Where a drone's leg meets its skid, a fitting must hold both tubes and still let either be changed alone. The skid is 14 mm in diameter. The leg, 18 mm, stands square to it and leans 21.5 degrees sideways from upright; its end stops 10 mm from the skid's axis. In a hard landing 122 N comes up through the skid. The ground lies 15 mm below the skid's axis, and foam sleeves leave 23 mm of free skid beside the leg's axis. Neither tube may be drilled here. The fitting gets wet and muddy; 800 are needed a year.

Without holes in the tubes, the fitting has to grip by friction. I mill it from 6061-T6 with two close bores: 14.05 mm along the skid, and 18.05 mm, 22 mm deep, for the leg. The leg's end stands on a floor in its bore, so landing load pushes on metal and doesn't rely on the clamp.

One ear, 11 mm wide, serves both bores. An upright saw cut splits it lengthwise and opens both. A second cut, across it 19 mm above the skid's axis, parts it in two. The lower M3 screw then closes on the skid, and lightly on the leg's last 8 mm; the upper one closes on the leg alone. So the skid can be changed while the leg stays tight. For the leg, both screws are loosened and the skid stays in its bore.

The upright cut is made by a 100 mm saw, centred 41.5 mm along the skid from the leg's axis and 41 mm up the leg from the skid's axis: that leaves 22 mm from the saw's centre to the ear and opens both bores. An 80 mm saw centred 10.5 mm from the ear's top corner would open them too, but such a saw has a 22 mm bore, so its arbor would hit the ear.

The ear reaches 21 mm along the skid, short of the foam. The underside is rounded and reaches about 9.5 mm below the skid's axis, clear of the ground.

CAD program (build123d, mm):

```python
"""Skid tee. The origin is where the axes of skid and leg cross; y runs along the skid and z up the leg, 21.5 degrees off upright.
Two slits part the ear: the lower screw pinches the skid and, lightly, the leg's end; the upper one pinches the leg alone."""

from build123d import *

CLEAR = {3: 3.4, 4: 4.5, 5: 5.5}
LEAD_IN = 0.5
SLIT = 1.5
SLIP = 0.05
SKID_D = 14
LEG_D = 18
LEG_FROM = 10
TEE_D, TEE_H, TEE_BODY, TEE_BACK, TEE_EAR, TEE_SCREWS = 22, 32, 9, 21, 11, [(16, 13), (16, 26)]
TEE_SPLIT, TEE_DRAIN, TEE_SAW, TEE_SAW_AT = 19, 12, 100, (41.5, 41)  # the saw's arbor clears the ear
HANGING = (Align.CENTER, Align.CENTER, Align.MAX)


def facing(point, way):
    """A place at `point` whose z axis looks along `way`."""
    return Location(Plane(point, z_dir=way))


def drilled(d, depth):
    """A plain hole down from each current place."""
    Cylinder(d / 2, depth, align=HANGING, mode=Mode.SUBTRACT)


def seat(d, depth):
    """A bore with its lead-in, down from each current place."""
    drilled(d, depth)
    Cone(d / 2, d / 2 + LEAD_IN, LEAD_IN, align=HANGING, mode=Mode.SUBTRACT)


def pinched(d, width):
    """A pinch screw's way through a pair of ears: clear in the first, tapped in the second."""
    drilled(CLEAR[d], width / 2)
    drilled(d, width)


def round_corners(sketch, points, radius):
    """Fillets the corners of a sketch that lie nearest to the points."""
    fillet([sketch.vertices().sort_by_distance((*point, 0))[0] for point in points], radius)


with BuildPart() as tee:
    with BuildSketch(Plane.XZ.offset(-TEE_BACK)) as end:
        Rectangle(TEE_D, 2 * TEE_BODY)
        round_corners(end, [(-TEE_D, -TEE_BODY), (TEE_D, -TEE_BODY)], TEE_BODY + 1)
    extrude(amount=TEE_BACK + TEE_D / 2 + 1)
    with BuildSketch(Plane.XY.offset(TEE_BODY)) as ear:
        Circle(TEE_D / 2 - 0.1)
        Rectangle(TEE_EAR, TEE_BACK, align=(Align.CENTER, Align.MIN))
        round_corners(ear, [(side * TEE_EAR / 2, TEE_D / 2) for side in (-1, 1)], 4.2)
    extrude(amount=TEE_H - TEE_BODY)
    with Locations((0, 0, TEE_H)):
        seat(LEG_D + SLIP, TEE_H - LEG_FROM)
        drilled(TEE_DRAIN, TEE_H)
    with Locations(facing((0, TEE_BACK, 0), (0, 1, 0))):
        seat(SKID_D + SLIP, 2 * TEE_BACK)
    with Locations(facing((0, *TEE_SAW_AT), (1, 0, 0))):
        Cylinder(TEE_SAW / 2, SLIT, mode=Mode.SUBTRACT)
    with Locations((0, TEE_BACK, TEE_SPLIT)):
        Box(2 * TEE_D, 2 * TEE_BACK, SLIT, mode=Mode.SUBTRACT)
    with Locations([facing((-TEE_EAR / 2, *spot), (-1, 0, 0)) for spot in TEE_SCREWS]):
        pinched(3, TEE_EAR)

result = tee.part
```
